- Closes the outside of a pool robot's track drive. The same piece has to fit left and right; 60,000 a year.
- Datum: drive wheel axis, at the outer edge of the track; outboard positive. The idler axis is 311.5 mm behind, and positions follow that line.
- Track: radius 73 mm round the wheel and 42 mm round the idler. It must touch walls before the cover does.
- Posts inside: three faces at -25.5 mm, one 245 mm back on the line and two 90 mm back, 18 mm either side. Two more at +2.1 mm, 12 mm ahead and behind the axis. All are 8 mm across and take 3.5 mm screws.
- A decorative inlay, 3 mm thick, hides the screws. It is 43 mm in radius round the wheel axis and 12.5 mm round a point 7 mm behind the idler axis, with six snap arms (5 mm ahead, 165 and 285 back; 34, 19 and 8 to each side) that catch 9.5 mm below its seat.
- Room outboard: 16.5 mm, inlay included.
- Load: the robot lying on its side, 88 N. Sun, chlorine.

All the fixing points are symmetrical about the line of the axes, so a symmetrical cover fits either side and one mould serves both. ASA keeps its colour in the sun.

The rim's radii are 66 mm in front and 35.5 mm at the rear, 7 and 6.5 mm inside the track, so the track meets a wall first. The rim stays 0.8 mm outboard of the track's edge. From there the 3.2 mm shell slopes in to a flat face 16 mm out.

Five hollow posts reach in to the fixing points and carry the 88 N straight to the structure. Each has a 3 mm floor under the screw's head, and a shallow cone at its tip that centres it on the post below.

The face has a pocket for the inlay, with six slots and small walls for the snap arms to catch behind. A notch at the front edge lets a thin screwdriver lift the inlay to reach the screws. If it stopped level with the inlay's seat, no blade would get under the edge, so it goes 1.2 mm deeper and runs 1.5 mm in under the inlay. That leaves 2 mm of wall below it. The posts and walls all draw along the axle, so the mould needs no side cores.

The model, in CadQuery:

```python
"""Side cover."""

import math
import cadquery as cq


def tan(degrees):
    return math.tan(math.radians(degrees))


def polar(r, degrees):
    return r * math.cos(math.radians(degrees)), r * math.sin(math.radians(degrees))


SIDES = (1, -1)  # right, left; also front, rear
WALL = 3
DRAFT = 0.6
RIB_R = 1.2
SEAM = 0.3
SCREW_CLEAR, SCREW_BOSS = 3.9, 8
GEAR_X = 133.3
WHEEL_Z = 73
IDLER_Y, IDLER_Z = -310, 42
SPAN = math.hypot(IDLER_Y, WHEEL_Z - IDLER_Z)
BODY_X = 128.5
HUB_L = 32
COVER_ROWS = [(176.3, 66, 35.5, 0), (183, 65, 34.5, 0), (191.6, 45, 14.5, 7)]
COVER_WALL = 3.2
INLAY_X = 189
INLAY_SHAPE = (43, 12.5, 7)
COVER_POSTS, POST_X = [(-90, 18), (-90, -18), (-245, 0)], 150  # along and across the line of the axes
DISC_POSTS, DISC_POST_H = [(s * 12, 0) for s in SIDES], 12  # on a fixed disc at the axle's end, which does not turn with the wheel; for the cover's nose
INLAY_HOOKS, HOOK_X = [(5, 34), (-165, 19), (-285, 8)], 179.5


def rod(d, z0, z1):
    return cq.Workplane("XY", origin=(0, 0, z0)).circle(d / 2).extrude(z1 - z0)


def peg(d, z0, z1, draft=DRAFT):
    """A round of diameter d at z0 that narrows toward z1."""
    r1 = d / 2 - abs(z1 - z0) * tan(draft)
    return (
        cq.Workplane("XZ")
        .polyline([(0, z0), (d / 2, z0), (r1, z1), (0, z1)])
        .close()
        .revolve(360, (0, 0, 0), (0, 1, 0))
    )


def pad(w, l, r, top, bottom, draft=DRAFT):
    """A block with round corners, w by l at the top, that narrows toward the bottom."""
    outline = cq.Sketch().rect(w, l)
    if r:
        outline = outline.vertices().fillet(r).reset()
    return (
        cq.Workplane("XY")
        .placeSketch(outline)
        .extrude(top - bottom, taper=draft)
        .rotate((0, 0, 0), (1, 0, 0), 180)
        .translate((0, 0, top))
    )


def teardrop(z, front_r, rear_r, beyond=0, grow=0):
    """The outline round a circle on the wheel axis and one on, or beyond, the idler axis, along the line of the axes."""
    opening = 90 + math.degrees(math.asin((front_r - rear_r) / (SPAN + beyond)))
    front = [polar(front_r + grow, t) for t in (-opening, 0, opening)]
    rear = [(x - SPAN - beyond, y) for x, y in (polar(rear_r + grow, t) for t in (opening, 180, -opening))]
    return (
        cq.Workplane("XY", origin=(0, 0, z))
        .moveTo(*front[0])
        .threePointArc(front[1], front[2])
        .lineTo(*rear[0])
        .threePointArc(rear[1], rear[2])
        .close()
    )


STUB_Z = GEAR_X + HUB_L + SEAM - BODY_X


def cover_body(depth):
    """Drawn along the line of the axes; z is the distance from the robot's middle."""
    (x0, *rim), (x1, *edge), (x2, *face) = COVER_ROWS
    rows = [(x0 - depth, rim, -depth), (x1 - 0.7 * depth, edge, -depth), (x2 - depth, face, -0.2 * depth)]
    wires = [teardrop(x, *shape, grow=grow).val() for x, shape, grow in rows]
    return cq.Workplane(obj=cq.Solid.makeLoft(wires, True))


COVER_SEATS = [(*p, POST_X) for p in COVER_POSTS] + [(*p, BODY_X + STUB_Z + DISC_POST_H) for p in DISC_POSTS]

CEILING = INLAY_X - COVER_WALL
below_ceiling = cq.Workplane("XY").box(500, 200, CEILING, centered=False).translate((-400, -100, 0))
cover = cover_body(0).cut(cover_body(COVER_WALL).intersect(below_ceiling))
cover = cover.cut(teardrop(INLAY_X, *INLAY_SHAPE, grow=SEAM).extrude(5))

# notch to prise the inlay out, deep enough for a blade to get under it
grow = 6.2 * tan(2)
notch = pad(5 + 2 * grow, 12 + 2 * grow, 1.5 + grow, INLAY_X + 5, INLAY_X - 1.2, 2)
cover = cover.cut(notch.translate((INLAY_SHAPE[0] + 1, 0, 0)))

for u, v, x in COVER_SEATS:
    cover = cover.union(peg(14, x - 1.5, INLAY_X - 1, -DRAFT).translate((u, v, 0)))
    for tool in (
        peg(9, x + WALL, INLAY_X + 1, -DRAFT),
        rod(SCREW_CLEAR, x - 2, x + 4),
        peg(SCREW_BOSS + 0.3, x, x - 2, -15),
    ):
        cover = cover.cut(tool.translate((u, v, 0)))

# the rounds where the posts meet the ceiling
cover = (
    cover.edges()
    .filter(lambda e: abs(e.Center().z - CEILING) < 0.01 and (e.startPoint() - e.endPoint()).Length < 1e-4)
    .fillet(RIB_R)
)

hook_places = [(u, v, s) for u, v in INLAY_HOOKS for s in SIDES]
for u, v, s in hook_places:
    cover = cover.union(pad(10, 2.2, 0, INLAY_X - 1, HOOK_X).translate((u, s * (v + 1.2), 0)))
for u, v, s in hook_places:
    slot = cq.Workplane("XY").box(9, 3.15, COVER_WALL + 1.2, centered=(True, True, False))
    cover = cover.cut(slot.translate((u, s * (v - 1.425), CEILING - 0.2)))

result = cover
```
